This base of a robot's turret carries two upright cheeks, between which a heavy arm pivots. Datum: middle of its rear edge, underside; y is negative forward.

- Cheeks: inner faces at x ±115. At z 10 each has M8 screws at y −240 to −20 in steps of 44, and 10 mm dowels at y −218 and −42, 12 mm into the floor.
- Slewing hub below, axis at y −135: 90 mm spigot, 4 high; twelve M8 screws from above on 139 mm, the first at 15°. A cable gland M20 sits on the axis.
- Sheet covers: inner faces at y −259 and 0, M4 screws at x −90, 0, 90, z 8.
- On top: circuit board, M3 at (±61, −251), (±61, −213); motor mount, M4 at (28, −159).
- A gearmotor hangs with its underside at z 22.
- Rainwater drains, M5, from below at the front corners.

Peak arm torque is 2,050 N m, shared by the cheeks. Make 20 a year.

The arm's torque enters through the side edges, so the floor must be thick enough to take screws and dowels edgewise. The gearmotor allows 22 mm; I use 20 mm. That leaves 6 mm of metal above and below each M8 thread and 5 mm at the dowels.

At peak torque a cheek passes on 1,025 N m. Its two dowels, 176 mm apart, would take 5.8 kN each if the screws slipped: 49 MPa on 10 x 12 mm of aluminium. 6061-T6 bears this well.

The block, 230 x 259 mm, is milled, because all six faces need bores or threads in true position. It is anodised.

Below, a 90.05 mm bore, 5 mm deep, centres it on the hub's 4 mm spigot. The 15 mm of metal left above holds the gland's M20 thread. The motor mount's M4 hole lies over this bore too. It has 11 mm of thread for the mount's 10 mm stud and is drilled 12.4 mm deep, which leaves 2.6 mm of metal under it, or 1.6 mm under the drill's point. Over a bore 10 mm deep it would break through by 2.4 mm, and rainwater could run down its thread into the hub. Screw heads on the 139 mm circle are sunk 8.5 mm, clear of the motor and board. Two 6 mm holes at the front corners lead water to the drains.

CAD program (build123d, mm):

```python
"""Turret floor."""

import math
from build123d import *

PITCH = {3: 0.5, 4: 0.7, 5: 0.8, 6: 1, 8: 1.25, 10: 1.5, 12: 1.75}
CLEAR = {3: 3.4, 4: 4.5, 5: 5.5, 6: 6.6, 8: 9, 10: 11}
HEAD = {3: 5.5, 4: 7, 5: 8.5, 6: 10, 8: 13, 10: 16}
TAP_DEPTH = {3: 7, 4: 10, 5: 12, 6: 15, 8: 19, 10: 23}
PRESS = 0.02  # interference of pressed seats; seats, spigots and threads are masked when a piece is coated
SIDES = (1, -1)  # left, right
TURRET_Y = -135
RING_IN = (139, 12, 15)
TURRET_Z, TURRET_FLOOR, TURRET_FLOOR_Y = 545, 20, (-259, 0)
CHEEK_X = (115, 130)
CHEEK_SCREWS = [(y, TURRET_Z + 10) for y in range(-240, -19, 44)]
CHEEK_DOWELS = [(y, TURRET_Z + 10) for y in (-218, -42)]
HOOD_SCREWS = (-90, 0, 90)
TORQUE_ARM = (28, -125)  # of the shoulder's gearmotor, from the cross shaft
IDLER_TAKES = 1.7
TURRET_DRAINS = [(s * 105, TURRET_FLOOR_Y[0] + 7) for s in SIDES]
SHOULDER_Y = -200
ARM_Z = 720
BELT_PITCH = 5
SHOULDER_TEETH = 48
MOTOR_TEETH = 16
SHOULDER_BELT = 580
POWER_BOARD = (200, 100)
TURRET_BOARD = (130, 46)
MIDDLE_POST = 14  # a fifth post, only for a larger board that this floor doesn't carry
TURRET_BOARD_AT = (0, -232)
PLANES = {"x": Plane.YZ, "y": Plane.XZ, "z": Plane.XY}  # sketches across x are drawn in (y, z), across y in (x, z)
WAYS = {"+x": (1, 0, 0), "-x": (-1, 0, 0), "+y": (0, 1, 0), "-y": (0, -1, 0), "+z": (0, 0, 1), "-z": (0, 0, -1)}
DOWNWARD = (Align.CENTER, Align.CENTER, Align.MAX)


def polar(r, angle, at=(0, 0)):
    return at[0] + r * math.cos(math.radians(angle)), at[1] + r * math.sin(math.radians(angle))


def circle_of(d, count, start=0, at=(0, 0)):
    return [polar(d / 2, start + 360 * k / count, at) for k in range(count)]


def corners_of(board, at=(0, 0)):
    return [(at[0] + i * (board[0] / 2 - 4), at[1] + j * (board[1] / 2 - 4)) for i in SIDES for j in SIDES] + [(at[0] + MIDDLE_POST, at[1])] * (board == POWER_BOARD)


def outline(*points, r=0):
    """A polygon; a third number at a corner is its radius, r that of all others."""
    with BuildSketch() as sketch:
        with BuildLine():
            Polyline(*[p[:2] for p in points], close=True)
        make_face()
        for x, y, radius in [(*p, r)[:3] for p in points]:
            if radius:
                fillet(sketch.vertices().sort_by_distance((x, y, 0))[0], radius)
    return sketch.sketch


def rect(x0, x1, y0, y1, r=0):
    return outline((x0, y0), (x1, y0), (x1, y1), (x0, y1), r=r)


def pad(sketch, start, end, across="z", mode=Mode.ADD):
    way = Vector(WAYS["+" + across])
    extrude(Pos(way * min(start, end)) * (PLANES[across] * sketch), abs(end - start), dir=way, mode=mode)


def on(face, level, points=((0, 0),)):
    """Places on a face that looks along "+x" to "-z", each with its z pointing out of the metal."""
    k = "xyz".index(face[1])
    return [Plane((*p[:k], level, *p[k:]), x_dir=(0, 1, 0) if k == 0 else (1, 0, 0), z_dir=WAYS[face]).location for p in points]


def both(axis, level, points=((0, 0),)):
    return on("+" + axis, level, points) + on("-" + axis, -level, points)


def drill(places, d, depth):
    with Locations(*places):
        Cylinder(d / 2, depth, align=DOWNWARD, mode=Mode.SUBTRACT)


def dowel_holes(places, d=10):
    drill(places, d - PRESS, 1.5 * d)
    with Locations(*[at * Pos(0, 0, -1.5 * d) for at in places]):
        Cone(0, 0.48 * d, 0.3 * d, align=DOWNWARD, mode=Mode.SUBTRACT)


def tap(places, m, through=0, depth=0):
    """Tapped holes, through a wall of that thickness or blind."""
    drill(places, m, through or depth or TAP_DEPTH[m])
    if not through:
        drill(places, round(m - PITCH[m] + 0.01, 1), (depth or TAP_DEPTH[m]) + 2 * PITCH[m])


def counterbore(places, m, through, depth=0):
    drill(places, CLEAR[m], through)
    drill(places, HEAD[m] + 1, depth or m + 0.5)


def seat(places, d, depth, lead=0.5):
    """A bore with a lead-in chamfer."""
    drill(places, d, depth)
    with Locations(*places):
        Cone(d / 2, d / 2 + lead, lead, align=DOWNWARD, mode=Mode.SUBTRACT)


def centre_distance(belt, teeth):
    big, small = (n * BELT_PITCH / math.pi for n in (teeth, MOTOR_TEETH))
    straight = belt - math.pi * (big + small) / 2
    return (straight + math.sqrt(straight ** 2 - 2 * (big - small) ** 2)) / 4


CROSS_Z = TURRET_Z + TURRET_FLOOR + 30
SHOULDER_SPAN = centre_distance(SHOULDER_BELT - IDLER_TAKES, SHOULDER_TEETH)
BELT_SLOPE = math.degrees(math.asin((CROSS_Z - ARM_Z) / SHOULDER_SPAN))
CROSS_Y = polar(SHOULDER_SPAN, BELT_SLOPE, (SHOULDER_Y, ARM_Z))[0]

t, axis = TURRET_FLOOR, (0, TURRET_Y)
with BuildPart() as floor:
    pad(rect(-CHEEK_X[0], CHEEK_X[0], *TURRET_FLOOR_Y), 0, t)
    seat(on("-z", 0, [axis]), 90.05, 5)  # no deeper, for the motor mount's blind hole lies over it
    tap(on("+z", t, [axis]), 20, t - 5)
    counterbore(on("+z", t, circle_of(*RING_IN, at=axis)), 8, t)
    tap(on("+z", t, [(TORQUE_ARM[0], CROSS_Y + TORQUE_ARM[1])]), 4, depth=11)
    tap(on("+z", t, corners_of(TURRET_BOARD, TURRET_BOARD_AT)), 3)
    tap(on("-z", 0, TURRET_DRAINS), 5, 8)
    drill(on("+z", t, TURRET_DRAINS), 6, t - 8)
    tap(both("x", CHEEK_X[0], [(y, z - TURRET_Z) for y, z in CHEEK_SCREWS]), 8)
    dowel_holes(both("x", CHEEK_X[0], [(y, z - TURRET_Z) for y, z in CHEEK_DOWELS]))
    tap(on("-y", TURRET_FLOOR_Y[0], [(x, 8) for x in HOOD_SCREWS]) + on("+y", TURRET_FLOOR_Y[1], [(x, 8) for x in HOOD_SCREWS]), 4)

result = floor.part
```
